A robot's ball head is made of two formed ABS halves, front and rear, with an inside radius of 156.5 mm. Four M3 screws, driven from behind, pull the halves together. We need the piece inside the rear half that leads each screw to its thread.

The screw's axis runs fore and aft, 146 mm from the ball's centre line. The thread is in an 8 mm spigot on the front half, ending 13 mm ahead of the seam; the upper ones also clamp a lug around it, which has a 9 mm hole and lies flush with the spigot's end. The rear half has a 9 mm hole on the axis, through which the M3 × 8 socket head screw and its key must pass. The shell's wall is only 2.5 mm and can't take the screw itself. At the two upper places a separate band covers the seam, and the rear half begins only 21 mm behind it.

Someone tugging at the back of the head pulls with 100 N, shared by four. One design must suit all four places; 400 a year.

The screw is short and its seat lies deep inside, so I want a tube with a floor. It is 12 mm outside, so that it covers the 8 mm spigot and also bears on the lug. The floor is 3 mm thick with a 3.4 mm hole, and behind it a 7 mm bore leads the 5.5 mm screw head in from the shell's hole. An M3 × 8 then reaches 5 mm past the floor into the thread.

When tightened, tube and spigot press on each other end to end, so the clamping force never loads the thin shell.

The tube meets the ball at a slant, where a plain end would offer little to glue. A pad, 26 mm wide, 40 mm long and 2.5 mm thick, follows the ball's inside and spreads the 25 N share of a tug. It leaves 0.1 mm for glue. It starts 26 mm behind the seam, so that at the upper places too it lies wholly on the rear half.

Sintered PA12 suits this: the curved pad and deep bore need no tool or supports at 400 a year. The ball is round, so the same piece fits all four places.

The model, in build123d:

```python
"""Head well."""

from build123d import *

HEAD_R = 159
HEAD_WALL = 2.5
GLUE = 0.1
HEAD_INSIDE = HEAD_R - HEAD_WALL - GLUE  # the face of all that is glued into the two formed halves
HEAD_SCREW_R = 146
HEAD_HOLE = 9
HEAD_JOINT_Y = -13
HEAD_FLOOR = 3
BOSS_D = 12
BOSS_PAD = (26, (26, 66), 2.5)
CLEAR = {2.5: 2.7, 3: 3.4, 4: 4.5, 5: 5.5, 6: 6.6}


def facing(origin, normal, x_dir=None):
    """A plane at origin that looks along normal."""
    return Plane(origin, x_dir or ((0, 1, 0) if abs(normal[0]) > 0.9 else (1, 0, 0)), normal)


def pin(plane, d, length, start=0):
    """A round bar along a plane's normal, from start on: a boss to add or a hole to take away."""
    return Solid.make_cylinder(d / 2, length, plane.offset(start))


def brick(xs, ys, zs):
    """A box between two values on each axis."""
    (x0, x1), (y0, y1), (z0, z1) = sorted(xs), sorted(ys), sorted(zs)
    return Solid.make_box(x1 - x0, y1 - y0, z1 - z0, Plane((x0, y0, z0)))


def ball(r):
    return Solid.make_sphere(r)


HEAD_JOINT = facing((HEAD_SCREW_R, HEAD_JOINT_Y, 0), (0, 1, 0))  # where the front half's spigot ends and the well begins, before the well is turned into place


def boss_pad(side):
    """The pad by which the well is glued into the rear half (side 1); -1 would give its like for the front half."""
    width, (near, far), t = BOSS_PAD
    return (brick((100, 200), (side * near, side * far), (-width / 2, width / 2)) - ball(HEAD_INSIDE - t).rotate(Axis.Z, 180))


with BuildPart() as well:
    add([pin(HEAD_JOINT, BOSS_D, 100), boss_pad(1)])
    add(ball(HEAD_INSIDE).rotate(Axis.Z, 180), mode=Mode.INTERSECT)
    add([pin(HEAD_JOINT, CLEAR[3], HEAD_FLOOR + 2, -1), pin(HEAD_JOINT, HEAD_HOLE - 2, 100, HEAD_FLOOR)], mode=Mode.SUBTRACT)

result = well.part
```
